An unlatched drive tray should show itself: this spring throws its hand lever open. Datum: the lever's upright 4 mm pin; x rearward, y left.

- The lever opens 35°, anticlockwise from above. The spring should give at least 0.5 N at the lever's end, 79.5 mm from the pin, when shut, and still push when open.
- Room round the pin: 6.8 mm across and 7.18 mm high.
- Fixed side: the front edge of a rib at x 3.25, from y 3.8 to 6.2.
- Lever side: a floor about 9 mm in front of the pin at y 5, lever shut.
- Lever and spring are pushed in together, straight rearward with the lever shut, and the rib should wind the spring on the way.
- Indoors, 500 swaps; 200,000 a year.

At the lever's end, 0.5 N asks for 40 N·mm. I wind stainless spring wire of 0.9 mm into about 6.4 turns of 5.6 mm mean diameter. The coil is 6.5 mm across and 7.0 mm high, so it just fits its room.

The rate is 190,000 x 0.9⁴/(64 x 5.6 x 6.4) = 54 N·mm per radian. Wound by 60° with the lever shut, it gives 57 N·mm, or 0.7 N at the lever's end, and about 800 MPa in the wire. Open, 25° of winding remains, so the lever stays against its stop.

The rib does the winding. Free, the fixed leg points 30° off the way in and meets the rib with its flank. It crosses the rib's middle about 15 mm along, so I make it 19 mm long. The other leg, 9.5 mm, reaches forward to the lever's floor.

CAD program (CadQuery, mm):

```python
"""Lever spring, drawn in place with the lever shut, so wound by 60 degrees.

Seen from above, its legs are 45 degrees apart here; make it with them 105 degrees apart, its free shape.
The pin's axis, the brief's datum, is at x 2.5, y -43; z is up, and the coil's middle is at z 13.5.
"""

import math

import cadquery as cq

height = 27
mid = height / 2
pivot = (2.5, -43)
wire = 0.9
wind_r = 2.8
wind_pitch = 0.95
wind_turns = 6
bezel_leg, lever_leg, lever_leg_way = 19, 9.5, 135
wind_angle = 360 * wind_turns + 270 - lever_leg_way
wind_h = wind_pitch * wind_angle / 360
wind = cq.Wire.makeHelix(wind_pitch, wind_h, wind_r).moved(
    cq.Location((*pivot, mid + wind_h / 2), (180, 0, 0))
)
wind_start, wind_end = wind.startPoint(), wind.endPoint()
way = math.radians(lever_leg_way)
spring_tips = [
    wind_start + cq.Vector(0, bezel_leg, 0),
    wind_end + cq.Vector(lever_leg * math.cos(way), lever_leg * math.sin(way), 0),
]

path = cq.Wire.assembleEdges(
    [
        cq.Edge.makeLine(spring_tips[0], wind_start),
        *wind.Edges(),
        cq.Edge.makeLine(wind_end, spring_tips[1]),
    ]
)
spring = (
    cq.Workplane("XZ", origin=spring_tips[0].toTuple())
    .circle(wire / 2)
    .sweep(path, isFrenet=True, transition="transformed")
)

result = spring
```
